Two of these housings meet face to face to form a 2 inch sanitary butterfly valve; the datums are the joint face and the pipe's axis. Each ends in an ISO 2852 ferrule (64 mm across, 2.85 mm rim, 20° back taper, 47.5 mm bore, gasket groove 1.6 mm deep on a 56.5 mm circle) within 40 mm of the joint, and holds half of a rubber seat, 61.1 mm across, which must be squeezed to 10 mm from the joint and has 3.7 mm wide lips on a 56.5 mm circle reaching 12.85 mm, as well as two 14 mm stem bushes lying in the joint from 30.5 to 38 mm off the axis, an 11.8 mm stem leaving on one side and a pivot ending at 39.5 mm on the other. A 32 mm handle sleeve stands 43.5 mm off the axis, with 4 mm legs 20.3 mm apart straddling the pair and pressing with 520 N each; the pair holds wet food at 10 bar, opens with hand tools, and 12,000 halves are needed a year.

The joint runs through the stem's axis, so each half takes half of every bush, and one part serves both sides. At 12,000 a year that pays for forging dies. The half is 304 stainless, forged, annealed, turned, milled and polished.

The flange is 94 mm across and 10 mm thick, so a pair fits between the sleeve's legs with 0.3 mm of play. A flat at 43.5 mm seats the sleeve. Four 6.6 mm holes on an 81 mm circle take M6 screws, whose 10 mm heads clear the 69 mm shoulder by 1 mm.

The seat's pocket is 61 mm across and 10 mm deep. Its land has rounded edges, R0.5 and R1, so it doesn't cut the rubber. A groove 4 mm wide and 3 mm deep leaves the lips free.

The bush channel ends in a 7 mm radius. That holds the bush endwise and leaves a wall beyond the pivot, 1.6 mm thick at the joint face. The 53 mm neck has a 2.75 mm wall: 9 MPa at 10 bar.

The part in CadQuery (millimetres):

```python
"""Body half."""

from math import radians, sqrt, tan
import cadquery as cq

BORE, FERRULE_D, FERRULE_RIM, FERRULE_TAPER = 47.5, 64, 2.85, 20
GROOVE_CIRCLE, GROOVE_R, GASKET_DEPTH = 56.5, 2, 1.6
HALF_LENGTH = 36
FLANGE_D, FLANGE_T, FLAT_X = 94, 10, 43.5
SHOULDER_D, SHOULDER_Z, SHOULDER_SLOPE = 69, 15, 30
NECK_D, NECK_FILLET, ROOT_FILLET, EDGE = 53, 2.5, 0.5, 0.4
BOLT_CIRCLE, BOLT_HOLE, BOLTS, BOLT_START = 81, 6.6, 4, 45
POCKET_D, POCKET_DEPTH = 61, 10  # for the seat
LIP_GROOVE_DEPTH = 3  # the groove that anchors the seat's lip
BORE_ROUND, GROOVE_ROUND = 0.5, 1  # both edges of the land that presses into the seat
CHANNEL_END, STEM_CLEAR_D = 38, 12.5  # half-round channels for the bushes and the drive stem
BUSH_D = 14
NECK_FOOT = SHOULDER_Z + (SHOULDER_D - NECK_D) / 2 * tan(radians(SHOULDER_SLOPE))
NECK_TOP = HALF_LENGTH - FERRULE_RIM - (FERRULE_D - NECK_D) / 2 * tan(radians(FERRULE_TAPER))


def corner(sketch, point):
    """The sketch with its vertex at this point selected."""
    return sketch.reset().vertices(cq.selectors.NearestToPointSelector((*point, 0)))


bore, pocket, flange, shoulder, neck, ferrule = (d / 2 for d in (BORE, POCKET_D, FLANGE_D, SHOULDER_D, NECK_D, FERRULE_D))
rim_z = HALF_LENGTH - FERRULE_RIM
section = cq.Sketch().polygon([
    (pocket, 0), (flange, 0), (flange, FLANGE_T), (shoulder, FLANGE_T), (shoulder, SHOULDER_Z),
    (neck, NECK_FOOT), (neck, NECK_TOP), (ferrule, rim_z), (ferrule, HALF_LENGTH),
    (bore, HALF_LENGTH), (bore, POCKET_DEPTH), (pocket, POCKET_DEPTH), (pocket, 0)])
for point in ((neck, NECK_FOOT), (neck, NECK_TOP)):
    section = corner(section, point).fillet(NECK_FILLET)
for point in ((shoulder, FLANGE_T), (shoulder, SHOULDER_Z), (ferrule, rim_z), (ferrule, HALF_LENGTH),
              (pocket, POCKET_DEPTH)):
    section = corner(section, point).fillet(ROOT_FILLET)
section = corner(section, (bore, POCKET_DEPTH)).fillet(BORE_ROUND)
for point in ((pocket, 0), (flange, 0), (flange, FLANGE_T)):
    section = corner(section, point).chamfer(EDGE)
section = (
    section.reset()
    .push([(GROOVE_CIRCLE / 2, HALF_LENGTH + GROOVE_R - GASKET_DEPTH)])
    .circle(GROOVE_R, mode="s")
    .reset()
    .push([(GROOVE_CIRCLE / 2, POCKET_DEPTH)])
    .slot(2 * LIP_GROOVE_DEPTH - 2 * GROOVE_R, 2 * GROOVE_R, angle=90, mode="s")
)
section = corner(section, (GROOVE_CIRCLE / 2 - GROOVE_R, POCKET_DEPTH)).fillet(GROOVE_ROUND).reset()
half = cq.Workplane("XZ").placeSketch(section).revolve(360, (0, 0, 0), (0, 1, 0))

# Stem channels, blind at the pivot
bush = BUSH_D / 2
channels = (
    cq.Workplane("XY")
    .moveTo(-CHANNEL_END - bush, 0)
    .threePointArc((-CHANNEL_END - bush / sqrt(2), bush / sqrt(2)), (-CHANNEL_END, bush))
    .lineTo(CHANNEL_END, bush)
    .threePointArc((CHANNEL_END + bush / sqrt(2), bush / sqrt(2)), (CHANNEL_END + bush, 0))
    .close()
    .revolve(360, (0, 0, 0), (1, 0, 0))
)
half = half.cut(channels)
half = half.cut(cq.Workplane("YZ").circle(STEM_CLEAR_D / 2).extrude(flange))

# Flat for the sleeve
half = half.cut(cq.Workplane("YZ", origin=(FLAT_X, 0, 0)).rect(2 * FLANGE_D, 2 * FLANGE_D).extrude(flange))
half = half.cut(
    cq.Workplane("XY")
    .polarArray(BOLT_CIRCLE / 2, BOLT_START, 360, BOLTS)
    .circle(BOLT_HOLE / 2)
    .extrude(HALF_LENGTH)
)

result = half
```
